A robot's welding torch has a live brass core, 28.1 mm across and 185 mm long, that carries 350 A. This part surrounds the core and keeps it from the clamp that holds the torch. From the core's rear end, a knurl runs from 20 to 40 mm, the clamp (bore 44 mm) sits from 47 to 105 mm, and an M6 set screw in the core must be reached from the side at 171 mm. A 4 mm slot in the clamp, open at its front from 98 mm on, sets the torch's angle, and the set screw lies in line with it. Core, neck and nozzle together weigh about 1.2 kg. The front sees spatter and heat; 1,500 are needed a year.

Between a 28 mm core and a 44 mm clamp there is room for an 8 mm wall. In phenolic laminate that insulates well and stays stiff under the clamp, where a softer plastic would creep and let the torch turn. It is turned from laminate tube.

The bore is 28 mm, so the core presses in and its knurl bites. The body runs 2 mm past the core's front end. A 4 mm pin, set 5 mm deep at 101 mm, fits the clamp's slot and fixes the angle; its drilled hole still leaves 1.8 mm of laminate over the core.

Ahead of the clamp stands a 54 mm collar with a 1 mm gap. If the clamp ever slips, the torch can be pushed back no further than that. A 6.6 mm side hole lets a key reach the set screw.

CAD program (FreeCAD, mm):

```python
"""Torch body. z runs forward along the core, whose rear end lies at z = 143; the pin and the key's hole are on +y."""

import FreeCAD as App
import Part
from FreeCAD import Vector

FIT = 0.04  # comes off a spigot
SNUG = 0.01  # of a bearing's ring or a dowel
CLEARANCE = {3: 3.4, 4: 4.5, 5: 5.5, 6: 6.6, 8: 9, 10: 11, 16: 18}
BODY_PIN_X = 244
CLAMP_X = (190, 248)
CLAMP_D = 58
BODY_D, BODY_X, CORE_D = 44, (143, 330), 28
NECK_SCREW_X = 314


def rod(d, y0, y1, z):
    return Part.makeCylinder(d / 2, y1 - y0, Vector(0, y0, z), Vector(0, 1, 0))


def turned(profile):
    """A body of revolution from (diameter, z)."""
    points = [Vector(d / 2, 0, z) for d, z in profile]
    half = Part.Face(Part.makePolygon(points + points[:1]))
    return half.revolve(Vector(0, 0, 0), Vector(0, 0, 1), 360)


PROFILE = [(CORE_D + 1, BODY_X[0]), (BODY_D - 4, BODY_X[0]), (BODY_D - FIT, BODY_X[0] + 2), (BODY_D - FIT, CLAMP_X[1] + 1), (54, CLAMP_X[1] + 1), (54, 260), (50, 264), (43, BODY_X[1] - 3), (39, BODY_X[1]),
           (CORE_D, BODY_X[1]), (CORE_D, BODY_X[0] + 0.5)]
BODY_PIN_FLOOR = CLAMP_D / 2 - 12

body = turned(PROFILE)
body = body.cut(rod(CLEARANCE[6], CORE_D / 2 - 1, BODY_D, NECK_SCREW_X))

pin_d = 4 - 2 * SNUG
pin_tip = Part.makeCone(0, pin_d / 2, 1.2, Vector(0, BODY_PIN_FLOOR - 1.2, BODY_PIN_X), Vector(0, 1, 0))
body = body.cut(rod(pin_d, BODY_PIN_FLOOR, BODY_D, BODY_PIN_X).fuse(pin_tip))

result = body
Part.show(result)
```
